The open end of a spring balancer's can needs a lid that holds two nested compression springs and guides the rod between them. All positions run inward from the can's end, in mm.

The can has a bore of 210.2 and a 4.9 wall, with six 10.2 holes round it at 11. The outer spring, 166 inside and 204 outside, seats at 22. The inner, 130 inside and 160 outside, seats at 30; it is slender and must be kept from buckling. An 85 rod slides through the middle in a bush, 90 outside and 40 long, behind a wiper 95 outside and 7 wide. On its inner end a nut holds the piston that the springs' other ends press on. To its outer end is welded an eye too wide for the bush, about 240 from the lid with the rod fully in.

The springs push outward with up to 13.6 kN together. They are never slack in the can: with the rod fully in they still push with 7.7 kN, and need another 325 mm to relax. The lid must come off for repairs. One per robot, 800 robots a year.

Every feature but the six screw threads is round about one axis, so the lid is turned from S355 bar. Its 22 mm thick rim, 210.0 mm across, slides into the can with 0.2 mm play and takes six radial M10 threads behind the can's holes. Each screw carries 2.3 kN in shear, about 39 MPa in its thread, and the lid comes off without cutting a weld. But nothing on the lid holds the springs once the screws are out: they would shoot it from the can with at least 7.7 kN. A press must hold the lid before the first screw is loosened, and let it out until it meets the rod's eye, after about 240 mm. The springs then still push with about 1.9 kN, between the lid and the piston. So rod, lid and springs come out together, and a press must hold the piston before its nut is undone, and let it out over the last 85 mm. Two yellow warning labels on the lid's outer face, beside the screws, say all this. Each is 90 x 35 mm. They are stuck on after painting, on opposite sides of the rod, so that the press's feet can stand between them.

The inner face is stepped. A 165 mm step, 8 mm high, centres the outer spring and gives the inner one its seat. From there a 127 mm spigot runs 52 mm into the inner spring, with 1.5 mm play all round, and steadies its end.

The bore holds the wiper at the mouth and the bush behind it. Beyond the bush it opens to 105 mm, well clear of the rod.

The model, in build123d:

```python
"""Can lid. Z points out of the can, whose open end lies at z = 730."""

import math
from collections import namedtuple
from build123d import *

STOCK = 3
LEAD_IN = 0.8
PRESS = 0.04
CAN_D = 220
CAN_BORE = 210.2
CAN_END = 730
LID_T = 22
GUIDE_BUSH = (90, 40)
WIPER = (95, 7)
SPRING_STEP, SPRING_GUIDE = (165, 8), (127, 60)  # on the lid, and on the piston at the springs' other end: a step centres the outer spring and carries the inner, which a spigot keeps from buckling
PITCH = {3: 0.5, 4: 0.7, 5: 0.8, 6: 1, 8: 1.25, 10: 1.5, 12: 1.75, 16: 2, 20: 2.5, 24: 3}
X = Vector(1, 0, 0)
Y = Vector(0, 1, 0)
Z = Vector(0, 0, 1)


def circle(pcd, angles, z=0):
    """Points on a bolt circle about Z: so many, evenly spaced, or at these angles."""
    angles = [360 * (k + 0.5) / angles for k in range(angles)] if isinstance(angles, int) else angles
    return [Vector(pcd / 2 * math.cos(math.radians(a)), pcd / 2 * math.sin(math.radians(a)), z) for a in angles]


def radial(point):
    return Vector(point.X, point.Y, 0).normalized()


def facing(at, way, x=None):
    """A place whose Z points this way."""
    way = Vector(way).normalized()
    x = Vector(x) if x is not None else Y if abs(way.X) > 0.99 else X - way * way.X
    return Plane(Vector(at), x_dir=x, z_dir=way).location


def rod(d, z0, z1, place=Location()):
    return Solid.make_cylinder(d / 2, abs(z1 - z0), Plane(place).offset(min(z0, z1)))


def block(x0, x1, y0, y1, z0, z1):
    return Solid.make_box(abs(x1 - x0), abs(y1 - y0), abs(z1 - z0), Plane((min(x0, x1), min(y0, y1), min(z0, z1))))


def spun(points, blends=()):
    """Points (r, z) revolved about Z; blends are (index of a point, radius)."""
    with BuildPart() as part:
        with BuildSketch(Plane.XZ) as half:
            Polygon(*points, align=None)
            for k, radius in blends:
                fillet(half.vertices().sort_by_distance((*points[k], 0))[0], radius)
        revolve(axis=Axis.Z)
    return part.part.solid()


Seat = namedtuple("Seat", "at way d depth cored lead", defaults=[0, LEAD_IN])  # a milled bore with a flat floor
Spigot = namedtuple("Spigot", "at way d depth outer")  # a milled pilot, and the shoulder round it
Gap = namedtuple("Gap", "at way d width")  # two round pads that face each other across Y, milled from the side
Channel = namedtuple("Channel", "at way along length width depth")  # a straight slot or rebate, open at both ends
Drilling = namedtuple("Drilling", "at way d depth tap thread pitch ream", defaults=[0, 0, 0, False])


def tapped(at, way, size, thread, pitch=None):
    pitch = pitch or PITCH[size]
    return Drilling(Vector(at), way, round(size - pitch, 1), thread + 2 * pitch, size, thread, pitch)


def drilled(at, way, d, depth, ream=False):
    return Drilling(Vector(at), way, d, depth, ream=ream)


def tight(d):
    """The seat for a pressed ring."""
    return d - PRESS


def removed(cut):
    """The metal that a feature takes away."""
    if isinstance(cut, Channel):
        return facing(cut.at, cut.way, cut.along) * block(-cut.length / 2 - 1, cut.length / 2 + 1, -cut.width / 2, cut.width / 2, -cut.depth, 1)
    r = cut.d / 2
    if isinstance(cut, Gap):
        return rod(cut.d + 2, -cut.width / 2, cut.width / 2, facing(cut.at, Y))
    if isinstance(cut, Seat):
        mouth = [(r, -cut.lead), (r + cut.lead, 0), (r + cut.lead, STOCK)] if cut.lead else [(r, STOCK)]
        points = [(0, -cut.depth), (r, -cut.depth), *mouth, (0, STOCK)]
    elif isinstance(cut, Spigot):
        points = [(r, -cut.depth), (cut.outer / 2, -cut.depth), (cut.outer / 2, 1), (r - LEAD_IN - 1, 1), (r, -LEAD_IN)]
    else:
        mouth = [(r, -cut.thread), (cut.tap / 2, -cut.thread), (cut.tap / 2, 1)] if cut.tap else [(r, 1)]
        points = [(0, -cut.depth - 0.6 * r), (r, -cut.depth), *mouth, (0, 1)]
    return facing(cut.at, cut.way) * spun(points)


def machine(cuts):
    """Takes the features off the part that is being built."""
    for cut in cuts:
        if isinstance(cut, (Seat, Spigot, Gap, Channel)):
            add(removed(cut), mode=Mode.SUBTRACT)
    if holes := [removed(cut) for cut in cuts if isinstance(cut, Drilling)]:
        add(holes, mode=Mode.SUBTRACT)


Turned = namedtuple("Turned", "start outside inside threads cuts socket hexagon", defaults=[()] * 5)
EDGE = 0.6  # chamfer of turned ends and shoulders


def profile(start, steps, sign=1):
    """The points (r, z) of a stepped shaft (sign 1) or bore (-1), with its outer corners chamfered; a third number makes a step a cone."""
    points, z, air = [], start, -sign * math.inf
    starts, ends = [air, *[s[0] for s in steps], air], [air, *[(s[2:] or s)[0] for s in steps], air]
    relief = lambda k: sign > 0 and 0 < k <= len(steps) and ends[k - 1] > starts[k] < starts[k + 1]
    groove = lambda k: relief(k) and ends[k - 1] == starts[k + 1]
    for k, (d, end, *_) in enumerate(steps, 1):
        r0, r1 = d / 2, ends[k] / 2
        points += [(r0 - sign * EDGE, z), (r0, z + EDGE)] if d and sign * (d - ends[k - 1]) > 0 and not groove(k - 1) else [(r0, z)] * (d != ends[k - 1])
        points += [(r1, end - EDGE), (r1 - sign * EDGE, end)] if d and sign * (ends[k] - starts[k + 1]) > 0 and not relief(k + 1) else [(r1, end)]
        z = end
    return points


def socket_hole(t):
    """It leaves room for the broach's chips."""
    return [drilled(Z * t.outside[-1][1], Z, t.socket[0] - 0.1, t.socket[1] + 4)] if t.socket else []


def spring_seats(z):
    return [(SPRING_GUIDE[0], z - SPRING_STEP[1]), (SPRING_STEP[0], z)]


CAN_WALL = (CAN_D - CAN_BORE) / 2
BUSH_Z = CAN_END - WIPER[1] - GUIDE_BUSH[1] - 2
LID_SCREWS = circle(CAN_D, 6, CAN_END - LID_T / 2)
LID_SEAT = CAN_END - LID_T
# After painting, two 90 x 35 labels go on its outer face: a press must hold the lid before its screws are loosened, and the piston before its nut is
CAN_LID = Turned(LID_SEAT - SPRING_GUIDE[1], [*spring_seats(LID_SEAT), (CAN_BORE - 0.2, CAN_END)], [(GUIDE_BUSH[0] + 15, BUSH_Z - 1), (tight(GUIDE_BUSH[0]), CAN_END - WIPER[1]), (tight(WIPER[0]), CAN_END)],
                 cuts=[tapped(p - radial(p) * CAN_WALL, radial(p), 10, 20) for p in LID_SCREWS])
t = CAN_LID

outside = profile(t.start, t.outside)
inside = profile(t.start, t.inside or [(0, t.outside[-1][1])], -1)
with BuildPart() as part:
    with BuildSketch(Plane.XZ):
        Polygon(*outside, *inside[::-1], align=None)
    revolve(axis=Axis.Z)
    machine([*t.cuts, *socket_hole(t)])
    if t.socket:
        with BuildSketch(Plane.XY.offset(t.outside[-1][1])):
            RegularPolygon(t.socket[0] / 2, 6, major_radius=False)
        extrude(amount=-t.socket[1], mode=Mode.SUBTRACT)
    if t.hexagon:
        flats, z0, z1 = t.hexagon
        with BuildSketch(Plane.XY.offset(z0)):
            Circle(flats)
            RegularPolygon(flats / 2, 6, major_radius=False, mode=Mode.SUBTRACT)
        extrude(amount=z1 - z0, mode=Mode.SUBTRACT)

result = part.part
```
